Wherever two links of the toy arm turn on each other, a pin has to join them. It stays fast in one link while the other turns freely. Eleven go in each box, so 550,000 a year.

Datum is the plane midway between the links. Each link is 9.8 mm thick, and their faces are 0.2 mm apart. Both holes are alike: 7.2 mm at mid-depth, widening by 0.8° per side toward each face, with an 8 mm mouth, 0.8 mm deep, at both faces. The next layer of links passes 0.2 mm beyond the outer faces, so nothing may stand proud.

The load is across the pin, up to about 50 N when a child cranks against a stop. Children push the pins in by hand, pull them out and use them again. No tools, no loose extras.

Acetal suits both jobs here: it slides on ABS and springs back. The pin is 19.8 mm long, so its ends lie flush with the links' outer faces.

On the fast side it follows the hole's taper, 0.09 mm oversize, as far as mid-depth. On the other it is a 7.0 mm journal with 0.2 mm of play. A thin collar sits in the two facing mouths to stop the pin from going too far. On the fast side it reaches 0.9 mm from the datum, and lands on the mouth's ledge just as the tip comes flush. At 0.7 mm it would act 0.2 mm late, and the tip could stand proud and rub on the next layer.

Each end is bored 4.8 mm and slit 3.4 mm wide and 7.5 mm deep, which leaves two tongues with barbs. The barbs spring out behind the ledge of the far mouth. To pass the 7.2 mm waist each tongue bends 0.36 mm, a strain of about 1.5 × 1.8 × 0.36 / 7.1² = 1.9%, as the barb's crest is 7.1 mm from the slit's root. The middle stays a closed ring of about 23 mm², so 50 N shears it at only 2 MPa. The tongues have the harder job: the free link bears first at its waist, 2.6 mm past the slit's root, and can bend one in by 0.14 − 0.10 = 0.04 mm before its mouth lands on the collar, which has 0.14 mm of room there. That is a strain of about 1.5 × 1.8 × 0.04 / 2.6² = 1.6%, which acetal stands for the moment of a stop.

The pin must also come out. Square backs on the barbs would catch 0.3 mm of ledge, and no child could pull the links apart. So the backs slope at 45° to a crest with no flat, 0.4 mm short of the tip. The lead-in at the tip starts at 3.5 mm radius, as from 3.3 mm it would be blunter and harder to push in. To let the free link off, each tongue bends 0.3 mm, which takes about 3 × 2700 × 1.35 × 0.3 / 7.1³ = 9 N, with acetal at 2700 MPa and a tongue's section at 1.35 mm⁴. With a friction of 0.2 on the slopes, the link pulls off at about 2 × 9 × 1.2 / 0.8 = 27 N. The fast side grips by its taper as well, so the free link comes off first, and leaves the journal to grip when the pin is rocked out.

The part in OpenSCAD (millimetres):

```openscad
// Joint pin. Tight below z = 0, a journal above; it snaps into the far mouths of both holes.

$fn = 96;
eps = 0.01;

PITCH = 10;
GAP = 0.2;  // the play between two layers
BAR = PITCH - GAP;  // section of every rod and frame
HALF = BAR / 2;
DRAFT = 1;
SLOPE = tan(DRAFT);  // draft of walls
HOLE_SLOPE = tan(0.8);  // draft of the kit's holes
HOLE = 7.2;  // a plain bore, at its waist
MOUTH = 8;
MOUTH_DEPTH = 0.8;
GRIP = 0.09;  // on the diameter, of what is tight in a hole
PLAY = 0.2;  // on the diameter, of what turns in it
JOURNAL = HOLE - PLAY;

// the acetal tongues of a joint pin strain by 2%
PIN_BORE = 4.8;
PIN_SLIT = 3.4;
TONGUE_LENGTH = 7.5;
BARB_ARC = 56;

COLLAR_R = MOUTH / 2 - 0.08;

end = GAP / 2 + BAR;
r = JOURNAL / 2;

// Radius of a kit hole at a depth under its face.
function hole_r(depth) = HOLE / 2 + (HALF - depth) * HOLE_SLOPE;

// Radius of what is tight in a kit hole, at z from midway between two layers.
function plug_r(z) = hole_r(z - GAP / 2) + GRIP / 2;

// A half section (radius, height) revolved about z.
module turned(points) {
    rotate_extrude() polygon(points);
}

// The bore narrows from both ends to a waist at z = 0.
module pin_bore(length, d = PIN_BORE) {
    waist = d / 2 - length * SLOPE;
    mouth = d / 2 + eps * SLOPE;
    turned([
        [0, -length - eps], [mouth, -length - eps], [waist, 0],
        [mouth, length + eps], [0, length + eps]
    ]);
}

// The two barbs of a pin that ends at z = end; they spring out in the far mouth of a hole.
// Their backs slope at 45 degrees, so that a pull frees them.
module snap_end(end) {
    crest = end - 0.4;
    barb = MOUTH / 2 - 0.04;
    for (angle = [0, 180])
        rotate([0, 0, angle - BARB_ARC / 2])
            rotate_extrude(angle = BARB_ARC)
                polygon([[3, crest - (barb - 3)], [barb, crest], [JOURNAL / 2, end], [3, end]]);
}

// On the tight side it lands on the ledge of the hole's mouth; on the other it stays clear.
module collar() {
    ledge = GAP / 2 + MOUTH_DEPTH;
    turned([[0, -ledge], [COLLAR_R - 0.05, -ledge], [COLLAR_R, 0], [COLLAR_R - 0.05, 0.7], [0, 0.7]]);
}

module pin() {
    difference() {
        union() {
            turned([
                [0, -end], [r - 0.3, -end], [r, 0.5 - end],
                [plug_r(PITCH / 2), -PITCH / 2], [plug_r(0), 0],
                [r, 0], [r, end - 0.5], [r - 0.3, end], [0, end]
            ]);
            collar();
            for (over = [0, 180])
                rotate([0, over, 0]) snap_end(end);
        }
        pin_bore(end);
        for (z = [end, -end])
            translate([0, 0, z]) cube([PIN_SLIT, BAR, 2 * TONGUE_LENGTH], center = true);
    }
}

pin();
```
